Outer link of a ceiling robot. Datum: elbow axis at the underside; tool axis at x −390.

- Roof, x 0: spacer foot Ø103 with a Ø56 spigot, sixteen M5 on Ø73 from inside; 4 mm dowel at x 46.
- Roof, tool end: lift plinth, M4 at x −429, y ±29 and x −345, −275, y ±43; 4 mm dowels at −365, −44 and −290, 44. Cables rise into it near x −232.
- Floor, tool axis: bearing ring Ø62, flange Ø78, fitted from above; six M4 on Ø70, driven from above into a ring below.
- Floor, x −286.8: gearbox, 42 mm square, hangs through; mount M4 at ±13, ±30, adjustable ±2.5 along x. Its pod: M3 at x −332.3, y ±27.5 and x −247.8, y ±31.
- Cable bracket under the roof, M3 at −139, ±10; earth on the floor, M4 at −235, −31; Ø60 panel below at −180, 10.
- Both ends: 3 mm end plate, four M3 at y ±49.5, 5 and 65 above the underside.

Loads: 5 kg payload, 500 N lift, 98 N m at the elbow.

Every gram here is swung by both joints, yet the link must not sag. An extruded 6063-T6 tube, 115 x 70 mm and 516 mm long with 8 mm decks and 3.5 mm sides, gives 50 x 390³ / (3 x 69,000 x 1.8 million) = 0.008 mm under the payload, before openings.

The shaft runs through bearings at roof and floor, so their seats must agree. The seats for spacer, plinth and bearing ring are all cut from the roof's side in one set-up. An 80 mm hole in the roof lets the cutter and the ring through to the floor.

A roof window 176 x 75 mm admits the roll drive and lets cables up. The gearbox passes a 63 x 46 mm floor opening, with the adjusting slots beside it, where its screws are reached from below.

Flush round recesses underneath take the panel and a 100 mm hatch, which opens the way to the sixteen elbow screws.

The model, in build123d:

```python
"""Forearm."""

import functools
import math
from typing import NamedTuple
from build123d import *

class Arm(NamedTuple):
    """A crowned aluminium extrusion, measured from the axis that it turns about."""
    reach: float    # to the next axis
    nose: float     # beyond the next axis
    tail: float     # behind its own axis
    width: float
    height: float
    crown: float
    deck: float     # floor and roof
    side: float


class Mount(NamedTuple):
    """A motor's plate on two solid legs, which lead its heat into the link; measured from the motor's axis and the feet."""
    height: float
    thick: float
    half: float     # of the plate's length and width
    outer: float    # half width over the legs
    leg: float      # half length of a leg
    screws: tuple   # x, y


class Holes(NamedTuple):
    """A pattern of like holes: "drill", "tap", "ream" or "bore", entering at points along a direction."""
    kind: str
    d: float
    at: list
    into: tuple
    depth: float
    through: bool = False
    head: tuple = ()    # counterbore: diameter, depth
    sink: float = 0     # countersink or lead-in, across


UP, DOWN = (0, 0, 1), (0, 0, -1)
LEAD_IN = 0.5
FIT = 0.04          # goes onto a bore, or comes off its spigot
PITCH = {3: 0.5, 4: 0.7, 5: 0.8, 6: 1.0, 8: 1.25}
CLEAR = {3: 3.4, 4: 4.5, 5: 5.5, 6: 6.6}
COUNTERBORE = {3: 6.5, 4: 8, 5: 10, 6: 11}
DOWEL_D, DOWEL_L = 4, 8
DOWEL_DEPTH = DOWEL_L / 2 + 0.2
FORE = Arm(reach=390, nose=54, tail=72, width=115, height=70, crown=4, deck=8, side=3.5)
SKIM = 1                                # milled off the inside of the floor, under the bearing ring's flange
ARM_EDGE, ARM_FILLET = 1.5, 4
LID_T, LID_INSET = 3, 5                 # end plates and hatches
HATCH_D, PANEL_D, HATCH_LAP = 100, 60, 8    # flush in the undersides
PANEL_AT = (-180, 10)
TOOL_WINDOW, RING_WAY = (-390, -214, 37.5), 80
POD_WINDOW = (-311, -248, 23)
WINDOW_R, SMALL_R = 6, 4.5
FOOT_CIRCLE = 73
SPACER_SPIGOT = 56
FOOT_DOWEL = 46
ROLL_SPAN = 103.2
ROLL_MOUNT = Mount(height=33, thick=5, half=21, outer=36, leg=21, screws=(13, 30))
TAKE_UP = 2.5
RING_D = 62
RING_FLANGE = 78
RING_CIRCLE = 70
POD_LIP_X = (-52, 49)
BRACKET_SCREW = (12, 10)
BRACKET_AT = {"shoulder": (-116, 34.5), "elbow": (-232, 39), "forearm": (-127, 0)}
FORE_EARTH = (-235, -31)
SPLINE_RING_Z = FORE.deck - SKIM
TOOL_X = -FORE.reach
ROLL_X = ROLL_SPAN - FORE.reach


def ring(circle, count, z, start=0, x=0, y=0):
    turns = [math.radians(start + 360 * k / count) for k in range(count)]
    return [(x + circle / 2 * math.cos(t), y + circle / 2 * math.sin(t), z) for t in turns]


def pairs(xs, y, z):
    return [(x, side * y, z) for x in xs for side in (1, -1)]


def four(half, z, x=0, y=0):
    return [(x + a * half[0], y + b * half[1], z) for a in (-1, 1) for b in (1, -1)]


def tapped(d, at, into, depth, through=False):
    return Holes("tap", d, at, into, depth, through)


def clear(d, at, into, depth, head=0):
    return Holes("drill", CLEAR[d], at, into, depth, True, (COUNTERBORE[d], head) if head else ())


def sunk(d, at, into, depth):
    return Holes("drill", CLEAR[d], at, into, depth, True, sink=2.24 * d)


def dowelled(at, into):
    return Holes("ream", DOWEL_D, at, into, DOWEL_DEPTH)


def bored(d, at, into, depth, through=False):
    return Holes("bore", d, at, into, depth, through, sink=d + 2 * LEAD_IN)


def corner_screws(arm):
    """Across the section and up it."""
    y = arm.width / 2 - arm.crown - LID_INSET + 1
    return [(side * y, z) for side in (1, -1) for z in (LID_INSET, arm.height - LID_INSET)]


def arm_ends(arm):
    return -arm.reach - arm.nose, arm.tail


def end_holes(arm):
    return [tapped(3, [(x, y, z) for y, z in corner_screws(arm)], (way, 0, 0), 8) for x, way in zip(arm_ends(arm), (1, -1))]


def hatch_screws(d, z, x=0, y=0):
    return ring(d - HATCH_LAP - 1, 4, z, 45, x, y)


def hatch_holes(arm, d, opening, x=0, y=0):
    return [bored(d + 0.5, [(x, y, 0)], UP, LID_T), bored(opening, [(x, y, LID_T)], UP, arm.deck - LID_T, True),
            tapped(3, hatch_screws(d, LID_T, x, y), UP, arm.deck - LID_T, True)]


def bracket_screws(z, x=0, y=0, way=1):
    return [(x + way * BRACKET_SCREW[0], y + side * BRACKET_SCREW[1], z) for side in (1, -1)]


def bracket_holes(arm, name):
    return sunk(3, bracket_screws(arm.height, *BRACKET_AT[name], -1), DOWN, arm.deck)


def pod_screws(z, x=0):
    return pairs([x + POD_LIP_X[0] + 6.5], 27.5, z) + pairs([x + POD_LIP_X[1] - 10], 31, z)


def plinth_screws(z, x=0):
    return pairs([x - 39], 29, z) + pairs([x + 45, x + 115], 43, z)


def plinth_dowels(z, x=0):
    return [(x + 25, -44, z), (x + 100, 44, z)]


def ring_screws(z, x=0):
    return ring(RING_CIRCLE, 6, z, 30, x)


FORE_HOLES = [
    # The seats of spacer, plinth and spline nut are all cut from the roof's side, in the set-up that faces it.
    bored(SPACER_SPIGOT, [(0, 0, FORE.height)], DOWN, FORE.deck, True),
    clear(5, ring(FOOT_CIRCLE, 16, FORE.height), DOWN, FORE.deck),
    dowelled([(FOOT_DOWEL, 0, FORE.height)] + plinth_dowels(FORE.height, TOOL_X), DOWN),
    bracket_holes(FORE, "forearm"),
    tapped(4, plinth_screws(FORE.height, TOOL_X), DOWN, FORE.deck, True),
    bored(RING_WAY, [(TOOL_X, 0, FORE.height)], DOWN, FORE.deck, True),
    Holes("bore", RING_FLANGE + 1, [(TOOL_X, 0, FORE.deck)], DOWN, SKIM),
    bored(RING_D + FIT, [(TOOL_X, 0, SPLINE_RING_Z)], DOWN, SPLINE_RING_Z, True),
    clear(4, ring_screws(0, TOOL_X), UP, FORE.deck),
    tapped(4, [(*FORE_EARTH, 0)], UP, FORE.deck, True),
    tapped(3, pod_screws(0, ROLL_X), UP, FORE.deck, True),
    *hatch_holes(FORE, HATCH_D, HATCH_D - 2 * HATCH_LAP), *hatch_holes(FORE, PANEL_D, PANEL_D - 2 * HATCH_LAP, *PANEL_AT), *end_holes(FORE)]
piece = functools.cache


def chamfered(profile):
    """(diameter, z[, chamfer]) corners of a turned section, as (radius, z) points."""
    corners = [Vector(p[0] / 2, p[1]) for p in profile]
    points = []
    for k, (corner, p) in enumerate(zip(corners, profile)):
        beside = corners[k - 1], corners[(k + 1) % len(corners)]
        points += [corner + (other - corner).normalized() * p[2] for other in beside] if len(p) > 2 else [corner]
    return [(p.X, p.Y) for p in points]


def half_section(profile):
    with BuildSketch(Plane.XZ) as section:
        with BuildLine():
            Polyline(chamfered(profile), close=True)
        make_face()
    return section.sketch


def turn(profile, mode=Mode.ADD):
    revolve(half_section(profile), Axis.Z, mode=mode)


def outline(corners, plane=Plane.XY):
    """A flat face through (x, y[, radius]) corners."""
    with BuildSketch(plane) as sketch:
        with BuildLine():
            Polyline([c[:2] for c in corners], close=True)
        make_face()
        for c in corners:
            if len(c) > 2:
                fillet(sketch.vertices().sort_by_distance(c[:2])[0], c[2])
    return sketch.sketch


def oblong(x0, x1, half, r):
    return [(x0, -half, r), (x1, -half, r), (x1, half, r), (x0, half, r)]


def pilot_drill(holes):
    """Diameter and full depth of the drill that goes before a tap or reamer."""
    if holes.kind == "tap":
        return holes.d - PITCH[holes.d], holes.depth + 2 * PITCH[holes.d]
    return holes.d - 0.2, holes.depth + 0.6


def drill(patterns):
    """Cuts hole patterns into the part that is being built."""
    for holes in patterns:
        profile = [(0, 0)]
        if holes.head:
            profile += [(holes.head[0], 0), (holes.head[0], -holes.head[1]), (holes.d, -holes.head[1])]
        else:
            profile += [(holes.sink, 0), (holes.d, (holes.d - holes.sink) / 2)] if holes.sink else [(holes.d, 0)]
        profile += [(holes.d, -holes.depth)]
        if holes.through or holes.kind == "bore":
            profile += [(0, -holes.depth)]
        else:
            d, depth = pilot_drill(holes)
            profile += [(d, -holes.depth), (d, -depth), (0, -depth - d / 2 * math.tan(math.radians(20)))]
        with BuildPart(mode=Mode.PRIVATE) as cutter:
            turn(profile)
        with Locations(*[Plane(p, z_dir=-Vector(holes.into)).location for p in holes.at]):
            add(cutter.part, mode=Mode.SUBTRACT)


def slots(places, d, depth):
    """Slots along x, in which a motor is slid to tension its belt."""
    with BuildSketch(Plane.XY.offset(places[0][2])) as sketch:
        with Locations(*[p[:2] for p in places]):
            SlotCenterToCenter(2 * TAKE_UP, CLEAR[d])
    extrude(sketch.sketch, depth, mode=Mode.SUBTRACT)


def arm_section(arm, plane=Plane.XY, hollow=False):
    """The extrusion's outside, or the room in it: flat above and below, crowned at the sides."""
    crown = arm.width / 2 - arm.side * hollow
    radius = (arm.crown ** 2 + (arm.height / 2) ** 2) / (2 * arm.crown) - arm.side * hollow
    rise = arm.height / 2 - arm.deck * hollow
    flat, mid = crown - radius + math.sqrt(radius ** 2 - rise ** 2), arm.height / 2
    with BuildSketch(plane) as section:
        with BuildLine():
            for side in (1, -1):
                ThreePointArc((side * flat, mid - rise), (side * crown, mid), (side * flat, mid + rise))
                Line((-flat, mid + side * rise), (flat, mid + side * rise))
        make_face()
        fillet(section.vertices(), ARM_FILLET if hollow else ARM_EDGE)
    return section.sketch


def extrusion(arm):
    nose, tail = arm_ends(arm)
    with BuildPart(mode=Mode.PRIVATE) as tube:
        extrude(arm_section(arm, Plane.YZ.offset(nose)), tail - nose, dir=(1, 0, 0))
        extrude(arm_section(arm, Plane.YZ.offset(nose), hollow=True), tail - nose, dir=(1, 0, 0), mode=Mode.SUBTRACT)
    return tube.part


@piece
def make_forearm():
    with BuildPart() as arm:
        add(extrusion(FORE))
        extrude(outline(oblong(*TOOL_WINDOW, WINDOW_R), Plane.XY.offset(FORE.height)), -FORE.deck, mode=Mode.SUBTRACT)
        extrude(outline(oblong(*POD_WINDOW, SMALL_R)), FORE.deck, mode=Mode.SUBTRACT)
        slots(four(ROLL_MOUNT.screws, 0, ROLL_X), 4, FORE.deck)
        drill(FORE_HOLES)
    return arm.part


result = make_forearm()
```
